Two equal upright plates, 164 mm apart, join all units of an unmanned helicopter. Places are (aft of mast, above cross tubes), mm.

- Landing gear, M5: -279, -255, 297, 321; height 31.
- Gearbox, M6: ±48; 205, 240. Dowels 4 mm: ±48; 222.5. Torque 160 N m about the mast.
- Engine, M6: -372, -228; 72, 152. It moves 4 mm in height.
- Either cylinder, 99 across, passes at (-300 ±14, 112); its pads, 54 high, reach to -372 and -230.
- Boom, M5: 410, 525; 158, 178. Dowels 4 mm: height 168.
- Radiator, M5: (-458, 320), (-620, 241).
- Trays, M4: -100, 140 at 70; 215, 455 at 108; 140, 380 at 248.
- M6: (-313, 296), (-308, 46), (357, 217), (353, 42), (-205, 33), (404, 71).
- Bars 20 square: -68, 115; height 44.
- 80 yearly.

Rotor torque loads the plates in their own plane: 160 N m / 164 mm = 1.0 kN each. If the screws slipped, one 4 mm dowel in 2 mm of plate would see about 120 MPa. 7075-T6 carries that, so 2 mm is enough.

Laser cutting suits a flat piece about 1.2 m long with many openings. Fifteen windows take out metal between the fixings, and their corners have 8 mm radius.

The engine's holes are upright slots with 4 mm of travel. The cylinder's window is 130 x 105 mm. It covers both offsets and the travel, so one plate serves either side. A second cut, 166 x 58 mm, lets the pads through.

Dowel seats are milled after the laser, all from one zero. Each pair has one round hole and one slot that points at it, so small errors in their distance do not matter. The edges are broken on the mill too, and the plate is anodised black.

The model, in CadQuery:

```python
"""Side plate, laid flat: X runs aft from the mast, Y up from the cross tubes. In the helicopter these are y and z."""

import math
import cadquery as cq

SIDES = (1, -1)
DOWEL_PLAY = 0.02
DOWEL_SLOT = (1, 0.05)
CLEAR = {3: 3.4, 4: 4.5, 5: 5.5, 6: 6.6, 8: 9, 10: 11}
CROSS_Y = (-267, 309)
SADDLE_SCREW = (12, 31)
PLATE_T = 2
WINDOW_R = 8
PLATE_DOWEL = 4
PLATE_OUTLINE = [(-404, 22), (420, 22), (545, 135), (545, 205), (400, 262), (-140, 262), (-290, 316), (-449, 346), (-647, 250), (-634, 226), (-420, 118)]
PLATE_WINDOWS = [
    [(-590, 238), (-468, 296), (-450, 166)], [(-425, 165), (-442, 312), (-340, 292), (-370, 182)], [(-342, 182), (-312, 272), (-250, 182)],
    [(-280, 282), (-150, 238), (-215, 185)], [(-205, 46), (-205, 160), (-135, 215), (-135, 46)], [(-112, 130), (-112, 240), (-68, 240), (-68, 190)],
    [(-105, 90), (105, 90), (40, 182), (-40, 182)], [(-28, 202), (28, 202), (28, 244), (-28, 244)], [(-38, 40), (85, 40), (85, 70), (-38, 70)],
    [(70, 185), (70, 230), (200, 230), (125, 110)], [(150, 95), (232, 222), (300, 130), (195, 130)], [(262, 230), (335, 230), (335, 135)],
    [(162, 42), (162, 72), (205, 90), (275, 90), (262, 42)], [(305, 62), (305, 100), (365, 190), (385, 190), (385, 95), (360, 66)],
    [(435, 130), (435, 222), (502, 196), (502, 140)]]
ENGINE_WINDOWS = [(130, 105, 24), (166, 58, 5)]  # length, height, corner radius: for the cylinder, and for its pads
TRAY_SCREW = (120, 16)
TRAYS = {"engine": (20, 54), "power": (335, 92), "avionics": (260, 232)}  # y of the middle, z of the underside
ENGINE_Y = -300
CRANK_Z = 112
MOUNT_AT = (72, 40)
SILENCER_Y = -205
STRAP_Z = 33
BELT_SET = 4
BOX_SCREWS = [(y, z) for y in (-48, 48) for z in (205, 240)]
BOOM_BLOCK_Y = (410, 525)
BOOM_SCREW = 10
STAY_WALL = 1
STAY_FRONT = (60, 405, 62)
STAY_REAR = (11, 1268, 126)
STAY_BAR = 16
GRILLE_AT = (0, -561, 325)
GRILLE_SLOPE = 26
RADIATOR_SCREW = (90, -50)
RACK_Y = (-68, 115)
BEARER = (20, 1.5)
FRONT_POSTS = [(168, -313, 296), (168, -308, 46)]
REAR_POSTS = [(149, 357, 217), (109, 353, 42)]
BOOM_Z = 168
GRILLE = cq.Location(cq.Vector(*GRILLE_AT), cq.Vector(1, 0, 0), GRILLE_SLOPE)


def corners(a, b):
    return [(a, b), (-a, b), (-a, -b), (a, -b)]


def spot(place, *point):
    return (place * cq.Location(cq.Vector(*point))).toTuple()[0]


def dowel_slot(d, first, second):
    """Length, width and angle of the slot for the second dowel of a pair: it points at the first, so that their distance is free."""
    return d + DOWEL_SLOT[0], d + DOWEL_SLOT[1], math.degrees(math.atan2(first[1] - second[1], first[0] - second[0]))


def dowel_seats(body, d, *pairs):
    """A reamed hole and a slot for each pair of dowels"""
    for first, second in pairs:
        body = body.pushPoints([first]).circle((d + DOWEL_PLAY) / 2).cutBlind(PLATE_T)
        body = body.pushPoints([second]).slot2D(*dowel_slot(d, first, second)).cutBlind(PLATE_T)
    return body


def stay_plane():
    """The plane of the two stays, from the middle of their front eyes."""
    slope = math.degrees(math.atan2(STAY_REAR[2] - STAY_FRONT[2], STAY_REAR[1] - STAY_FRONT[1]))
    return cq.Location(cq.Vector(0, *STAY_FRONT[1:]), cq.Vector(1, 0, 0), slope)


def plate_screws():
    """Thread and places (y, z) of the screws through a side plate."""
    bar = spot(stay_plane(), 0, 0, STAY_WALL + STAY_BAR / 2)
    return {
        "saddles": (5, [(y + s * SADDLE_SCREW[0], SADDLE_SCREW[1]) for y in CROSS_Y for s in SIDES]),
        "gearbox": (6, BOX_SCREWS), "engine": (6, [(ENGINE_Y + y, CRANK_Z + z) for y, z in corners(*MOUNT_AT)]), "stay bar": (6, [bar[1:]]),
        "boom": (5, [(y, BOOM_Z + s * BOOM_SCREW) for y in BOOM_BLOCK_Y for s in SIDES]),
        "radiator": (5, [spot(GRILLE, 0, s * RADIATOR_SCREW[0], RADIATOR_SCREW[1])[1:] for s in SIDES]),
        "trays": (4, [(y + s * TRAY_SCREW[0], z + TRAY_SCREW[1]) for y, z in TRAYS.values() for s in SIDES]),
        "silencer": (6, [(SILENCER_Y, STRAP_Z)]), "posts": (6, [p[1:] for p in FRONT_POSTS + REAR_POSTS])}


def plate_dowels():
    """Places (y, z) of the dowels that set the mast and the boom in the side plates."""
    return {"gearbox": [(y, (low + top) / 2) for (y, low), (_, top) in zip(BOX_SCREWS[::2], BOX_SCREWS[1::2])], "boom": [(y, BOOM_Z) for y in BOOM_BLOCK_Y]}


plate = cq.Workplane("XY").polyline(PLATE_OUTLINE).close().extrude(PLATE_T)
for window in PLATE_WINDOWS:
    plate = plate.cut(cq.Workplane("XY").polyline(window).close().extrude(PLATE_T))
plate = plate.edges("|Z").fillet(WINDOW_R)

for length, height, radius in ENGINE_WINDOWS:
    opening = cq.Workplane("XY", origin=(ENGINE_Y, CRANK_Z, 0)).rect(length, height).extrude(PLATE_T).edges("|Z").fillet(radius)
    plate = plate.cut(opening)

plate = dowel_seats(plate, PLATE_DOWEL, *plate_dowels().values())
plate = (
    plate.pushPoints([(y, TRAYS["engine"][1] - BEARER[0] / 2) for y in RACK_Y])
    .rect(BEARER[0] + 0.3, BEARER[0] + 0.3)
    .cutBlind(PLATE_T)
)
for what, (thread, places) in plate_screws().items():
    if what == "engine":  # it slides to set the belt's tension
        plate = plate.pushPoints(places).slot2D(BELT_SET + CLEAR[thread], CLEAR[thread], 90).cutBlind(PLATE_T)
    else:
        plate = plate.pushPoints(places).circle(CLEAR[thread] / 2).cutBlind(PLATE_T)

result = plate
```
